Six of these anchor each robot arm's sheet-metal base to a workbench, which makes 120 a year. An M6 bolt comes up through the bench into each, on a line 6 mm inside the inner face of the base's side wall, which is 1.5 mm aluminium and reaches down to the bench. The base's floor plate, from 3 to 4.2 mm above the bench, leaves an opening there that reaches 14 mm in from the wall and is 16 mm long. If the arm stalls sideways, its 50 N m acts over 215 mm and can lift one lug with about 233 N. The bolt may be tightened hard by someone without a torque wrench.

The bolt's own tension is the largest force here, much more than the 233 N from the arm. So the lug reaches down to the bench and stands on steel there, and the weld to the thin wall carries only what the arm adds. Bare wood doesn't allow that. Tightened hard, to 10 N m, the bolt pulls with about 8 kN, and the lug's foot of 116 mm² presses with some 70 MPa, several times what wood bears across the grain: the lug sinks, and drags on its weld and the wall. Each hole in the bench therefore gets a steel sleeve for the lug to stand on, 12 mm outside, 7 mm inside and as long as the bench is thick, with an 18 mm washer under the bolt's head. The bolt's pull then runs through metal alone, and the washer's rim outside the sleeve, 141 mm², passes the arm's 233 N to the wood at under 2 MPa. Six sleeves and washers go with each arm, and the sleeves are sawn to the bench's thickness where the arm is set up.

A sawn length of 12 mm square 6061-T6 bar does this. Its middle falls on the bolt's line when one face lies on the wall, and it leaves 2 mm to the floor plate's opening on the three free sides. It is 16 mm high and tapped M6 right through. That gives more than two and a half diameters of thread in aluminium, and a bolt that is somewhat long doesn't bottom. I drill and tap after welding, so heat can't spoil the thread or its position.

The part in build123d (millimetres):

```python
"""Bench lug."""

from build123d import *

PITCH = {3: 0.5, 4: 0.7, 5: 0.8, 6: 1}
LUG = 12
BENCH_LUG_H = 16
X, Y, Z = Vector(1, 0, 0), Vector(0, 1, 0), Vector(0, 0, 1)
CUT = Mode.SUBTRACT
HANGING = (Align.CENTER, Align.CENTER, Align.MAX)
STANDING = (Align.CENTER, Align.CENTER, Align.MIN)


def at(x, y, z, out=Z, across=None):
    """A place whose z points out of the work: the way a screw's head faces."""
    return Location(Plane((x, y, z), x_dir=across or (Y if abs(out.X) > 0.9 else X), z_dir=out))


def holes(places, d, depth):
    with Locations(*places):
        Cylinder(d / 2, depth, align=HANGING, mode=CUT)


def tapped_holes(places, thread, depth, blind=False):
    """A blind hole is drilled three pitches deeper than its thread."""
    holes(places, thread, depth)
    if blind:
        holes(places, thread - PITCH[thread], depth + 3 * PITCH[thread])


height = BENCH_LUG_H
thread = 6
side = LUG

with BuildPart() as lug:  # stands on a steel sleeve in the bench, never on bare wood
    Box(side, side, height, align=STANDING)
    tapped_holes([at(0, 0, height)], thread, height)

result = lug.part
```
